Under each rotor of a quadcopter, one piece must join a horizontal 18 mm square arm tube, two upright plates and two guard struts. Take the point where the rotor axis crosses the tube as origin. The plates' inner faces stand 120 mm inboard and outboard of it; each plate is 30 mm wide there, ends 26 mm below the tube's centre, and has 4.5 mm holes 18 mm above and below that centre. The struts are 18 mm square tubes that begin 21 mm from the origin, point 60 degrees to either side of the outward arm and rise 27 degrees. A push on the guard bends a strut with about 14 N m. The arm tube is pushed through after the plates are bolted on, and may not be drilled. Dry outdoor use, 48 a year.

Three tube directions at compound angles would take many setups to machine. At 48 a year I sinter the piece from PA12 powder, which needs no supports or tooling.

A 23 mm square sleeve, 240 mm long, spaces the plates. At each end a flange 30 x 52 x 5 mm takes the two M4 bolts.

The arm tube fits closely, at 18.3 mm, only over the middle 70 mm. Beyond that the bore opens to 19.5 mm, so the long tube slides in without binding. Once it is home, epoxy is injected through one of two 2.5 mm holes in the underside until it shows at the other.

Each strut socket reaches 115 mm from the origin, so it grips 94 mm of strut. The 14 N m becomes a couple of about 220 N over 63 mm, a mean pressure near 0.3 MPa on the socket walls, which are 2.35 mm thick.

The model, in CadQuery:

```python
"""Fork. The sleeve on the lower arm that spaces the uprights and starts both struts."""

import math

import cadquery as cq

TUBE = 18
SOCKET = TUBE + 0.3  # a sliding fit, or a bond line all round
SLEEVE, LEAD_IN = 23, 0.6  # outside of a printed socket, and the chamfer in its mouth
STRUT_SPREAD, STRUT_SLOPE = 60, 27
STRUT_FROM = 21
FORK_REACH, FORK_FLANGE, FORK_BOLT = 115, 5, 18
FORK_SEAT, GLUE_HOLE, GLUE_X = 70, 2.5, 18  # bonded length on the arm, and the holes through which it is filled
M4 = 4.5
UPRIGHT_X = 120
UPRIGHT_STEM = ((15, -26), (15, 30), (12, 110), (18, 178))  # half width, height over the lower arm


def tube_room(mouth, depth):
    """What a socket leaves free for its tube, behind the plane of its mouth."""
    room = cq.Workplane(mouth).rect(SOCKET, SOCKET).extrude(-depth)
    lead_in = (
        cq.Workplane(mouth)
        .rect(SOCKET + 2 * LEAD_IN, SOCKET + 2 * LEAD_IN)
        .workplane(offset=-LEAD_IN)
        .rect(SOCKET, SOCKET)
        .loft()
    )
    return room.union(lead_in)


def strut_plane(side, distance):
    """The plane across a strut, at a distance from the middle of the fork."""
    spread, slope = math.radians(side * STRUT_SPREAD), math.radians(STRUT_SLOPE)
    along = cq.Vector(
        math.cos(slope) * math.cos(spread),
        math.cos(slope) * math.sin(spread),
        math.sin(slope),
    )
    return cq.Plane(along * distance, (-math.sin(spread), math.cos(spread), 0), along)


sleeve = cq.Sketch().rect(SLEEVE, SLEEVE).vertices().fillet(3)
flange = (
    cq.Sketch()
    .rect(2 * UPRIGHT_STEM[0][0], -2 * UPRIGHT_STEM[0][1])
    .vertices()
    .fillet(8)
    .reset()
    .push([(0, FORK_BOLT), (0, -FORK_BOLT)])
    .circle(M4 / 2, mode="s")
    .reset()
)

fork = cq.Workplane("YZ", origin=(-UPRIGHT_X, 0, 0)).placeSketch(sleeve).extrude(2 * UPRIGHT_X)
for x in (-UPRIGHT_X, UPRIGHT_X - FORK_FLANGE):
    fork = fork.union(cq.Workplane("YZ", origin=(x, 0, 0)).placeSketch(flange).extrude(FORK_FLANGE))
for side in (1, -1):
    fork = fork.union(cq.Workplane(strut_plane(side, 6)).placeSketch(sleeve).extrude(FORK_REACH - 6))
for side in (1, -1):
    fork = fork.cut(tube_room(strut_plane(side, FORK_REACH), FORK_REACH - STRUT_FROM))
fork = fork.cut(tube_room(cq.Plane((-FORK_SEAT / 2, 0, 0), (0, 1, 0), (-1, 0, 0)), FORK_SEAT))
for x in (FORK_SEAT / 2, -FORK_SEAT / 2 - UPRIGHT_X):
    fork = fork.cut(
        cq.Workplane("XY")
        .box(UPRIGHT_X, SOCKET + 2 * LEAD_IN, SOCKET + 2 * LEAD_IN, centered=(False, True, True))
        .translate((x, 0, 0))
    )
# glue is injected at one until it shows at the other
fork = fork.cut(
    cq.Workplane("XY").pushPoints([(GLUE_X, 0), (-GLUE_X, 0)]).circle(GLUE_HOLE / 2).extrude(-SLEEVE)
)

result = fork
```
